Overload protection for one breaker pole: the pole's own current heats this element, which bends and lifts a latch. It must hold at 63 A and trip at 1.35 times that. Heights are off the rail.

- Its foot stands on a copper terminal, 9 mm wide, that covers heights 3.2 to 7.6.
- A braid of three 2 mm ropes side by side takes the current off at height 21, on the face away from the latch.
- The latch has a 3 mm round finger at height 30.5, 1 mm from the cold element. It has play that takes up about 0.2 mm at the finger, and must then be pushed 1.1 mm to let go.
- From height 28 up, the latch's plate passes beside the element, 2.4 mm from its middle.
- The terminal can be tilted to set each pole.

Twelve go into a cabinet, and we make 3,000 cabinets a year.

The current itself is the heater, so the strip's section matters as much as its bend. It is blanked from 0.7 mm bimetal, lengthwise with the rolling, with the layer that expands more on the side away from the latch.

Up to the braid it is 9 mm wide. Some 13 mm carry current: 0.35 microhm m x 13 mm / 6.3 mm2 = 0.7 milliohm, and 63 A squared times that is about 3 W. I estimate that this bends it 1.25 mm at the finger, which takes up the gap and a little play. Heat goes with the square of the current, so 1.35 times 63 A gives 1.25 x 1.82 = 2.3 mm. The latch lets go at 1 + 0.2 + 1.1 = 2.3 mm, its play included. This leaves nothing to spare, so each pole is set by its terminal and tested.

Above the braid no current flows. There the strip narrows to 4 mm by height 27 and passes the latch's plate with 0.4 mm to spare. At full width it would strike that plate.

CAD program (build123d, mm):

```python
"""Bimetal. Strip of 0.35 microhm m and a specific deflection of 20e-6 a K. 63 A give about 3 W and bend it 1.25, which takes up the gap and the latch's play; 1.35 times
that current lifts the latch, and 1.27 times in a cabinet that is 20 K warm. Drawn flat; y is its height off the rail."""

from build123d import *

BIMETAL_T = 0.7
BIMETAL_W = (9, 4)
BIMETAL_Y = (3.2, 37)
BIMETAL_TAPER = (21, 27)


def prism(face, zs, draft=0, mode=Mode.ADD, on=Plane.XY, end_r=0):
    """Extrudes a face from the first height to the second, narrowing by the draft. The edges of that end may be rounded."""
    rise = (0, 0, abs(zs[1] - zs[0]))
    solid = Solid.extrude_taper(face, rise, draft) if draft else Solid.extrude(face, rise)
    if end_r:
        solid = solid.fillet(end_r, solid.faces().sort_by(Axis.Z)[-1].edges())
    if zs[1] < zs[0]:
        solid = solid.mirror(Plane.XY)
    add(solid.moved(on.location * Pos(0, 0, zs[0])), mode=mode)


def rounded(corners, r=0):
    """A polygon whose corners have this radius, or their own third number."""
    with BuildSketch() as outline:
        Polygon(*[corner[:2] for corner in corners], align=None)
        for x, y, *own in corners:
            if radius := (own or [r])[0]:
                fillet(outline.vertices().sort_by_distance((x, y))[0], radius)
    return outline.face()


(root, tip), (low, high) = BIMETAL_W, BIMETAL_Y
side = [(root / 2, low), (root / 2, BIMETAL_TAPER[0]), (tip / 2, BIMETAL_TAPER[1]), (tip / 2, high)]
with BuildPart() as strip:
    prism(rounded(side + [(-x, y) for x, y in side[::-1]], 0.5), (0, BIMETAL_T))

result = strip.part
```
